Design the piston rod for a 50 mm air cylinder. Take the outer end face as zero.

It slides and may turn in a lined bush of 20.03 mm bore, through a nitrile lip seal for a 20 mm rod, which is eased over the outer end at assembly. An M10 stud, 14 mm long, screws into the outer end, and someone has to hold the rod while tightening it.

The piston seats at 102 mm. It has a 16 mm socket 5.3 mm deep, sealed by an O-ring 13.5 × 1.5, and is held by an M8 countersunk screw that reaches 12.2 mm into the rod's inner end.

Loads: 1,963 N push, 1,649 N pull, side force up to 15 N, acting 37 mm beyond the outer end. Greased once for life, dry air, −10 to 60 °C. Quantity: 600 yearly.

A seal that is greased once wants a hard, smooth surface, so the rod is C45, turned, ground, hard chromed and polished. It is 19.92 mm before plating; the chrome brings it to about 19.96 mm in the 20.03 mm bush.

The outer 6 mm is reduced to 19 mm, with two flats 17 mm apart for a spanner. The flats stay below the running diameter, and a 30° ramp leads the seal up from them. The M10 thread is 16.5 mm deep for the 14 mm stud and has 3.5 mm of wall at the flats.

At 102 mm a shoulder takes the push. The spigot behind it is 15.96 mm across and 5 mm long, shorter than the socket, so the piston always clamps on the shoulder. Its O-ring groove is 2 mm wide. The M8 thread runs 17 mm deep, past the screw's tip. The pull loads that screw by 1,649/36.6 = 45 MPa.

CAD program (build123d, mm):

```python
"""Rod."""

from math import radians, tan
from build123d import *

EDGE = 0.3  # broken edges
LEAD = 0.5  # lead-in chamfers
STROKE = 75
BODY_L = 40.5 + STROKE
SEAL_RAMP = 30
REAR_WALL = 4.5
REAR_RECESS = 1
FLOOR_X = BODY_L - REAR_RECESS - REAR_WALL
RAMP_RUN = 1 / 2 / tan(radians(SEAL_RAMP))  # length for each mm of diameter
ORING_GLAND = 1.15
ORING_GROOVE_W = 2
ROD_D, ROD_PLAY, ROD_OUT = 20, 0.08, 8  # the chrome takes up half the play: f8
ROD_NOSE_D, ROD_NOSE_L, ROD_FLATS = 19, 6, 17
ROD_TAP, ROD_TAP_CORE, ROD_TAP_DEPTH, ROD_DRILL_DEPTH = 10, 8.5, 16.5, 21  # M10, 15 of full thread
SPIGOT_D, SPIGOT_L, SPIGOT_PLAY, SPIGOT_ORING_Z = 16, 5, 0.04, 2.3
SCREW_D = 8
SCREW_CORE = 6.8
SCREW_TAP_DEPTH = 17
SCREW_DRILL_DEPTH = 21
PISTON_L = 16
BUMPER_T = 3
BUMPER_RECESS = 1.5
BUMPER_PROUD = BUMPER_T - BUMPER_RECESS
PISTON_X = FLOOR_X - BUMPER_PROUD - PISTON_L
ROD_L = ROD_OUT + PISTON_X + BUMPER_RECESS  # to the shoulder


def half_section(*corners):
    """Half of a round piece, from corners (diameter, z), to revolve about Z."""
    with BuildSketch(Plane.XZ) as half:
        with BuildLine():
            Polyline([(d / 2, z) for d, z in corners], close=True)
        make_face()
    return half.sketch


def band(inner, outer, z, width):
    """The section of a groove or a plain ring whose middle is at z."""
    return half_section((inner, z - width / 2), (outer, z - width / 2), (outer, z + width / 2), (inner, z + width / 2))


def blind_hole(d, depth, mouth, point, z=0, way=1):
    """The section of a drilled hole with a countersunk mouth, entering at z."""
    tip = depth + d / 2 / tan(radians(point / 2))
    return half_section(*[(a, z + way * b) for a, b in ((0, 0), (mouth, 0), (d, (mouth - d) / 2), (d, depth), (0, tip))])


def rims(part, d, *heights):
    """The round edges of diameter d at these heights."""
    return [e for e in part.edges().filter_by(GeomType.CIRCLE) if abs(2 * e.radius - d) < 1e-3 and any(abs(e.arc_center.Z - z) < 1e-3 for z in heights)]


d, spigot, end = ROD_D - ROD_PLAY, SPIGOT_D - SPIGOT_PLAY, ROD_L + SPIGOT_L
ramp = (d - ROD_NOSE_D) * RAMP_RUN
with BuildPart() as rod:
    revolve(half_section((0, 0), (ROD_NOSE_D, 0), (ROD_NOSE_D, ROD_NOSE_L), (d, ROD_NOSE_L + ramp), (d, ROD_L), (spigot, ROD_L), (spigot, end), (0, end)))
    chamfer(rims(rod, ROD_NOSE_D, 0) + rims(rod, spigot, end), LEAD)
    revolve(band(SPIGOT_D - 2 * ORING_GLAND, SPIGOT_D, ROD_L + SPIGOT_ORING_Z, ORING_GROOVE_W), mode=Mode.SUBTRACT)
    revolve(blind_hole(ROD_TAP_CORE, ROD_DRILL_DEPTH, ROD_TAP + 2 * EDGE, 140), mode=Mode.SUBTRACT)
    Hole(ROD_TAP / 2, ROD_TAP_DEPTH)
    revolve(blind_hole(SCREW_CORE, SCREW_DRILL_DEPTH, SCREW_D + 2 * EDGE, 140, end, -1), mode=Mode.SUBTRACT)
    with Locations((0, 0, end)):
        Hole(SCREW_D / 2, SCREW_TAP_DEPTH)
    with BuildSketch():
        Circle(ROD_D / 2)
        Rectangle(ROD_D, ROD_FLATS, mode=Mode.SUBTRACT)
    extrude(amount=ROD_NOSE_L, mode=Mode.SUBTRACT)

result = rod.part
```
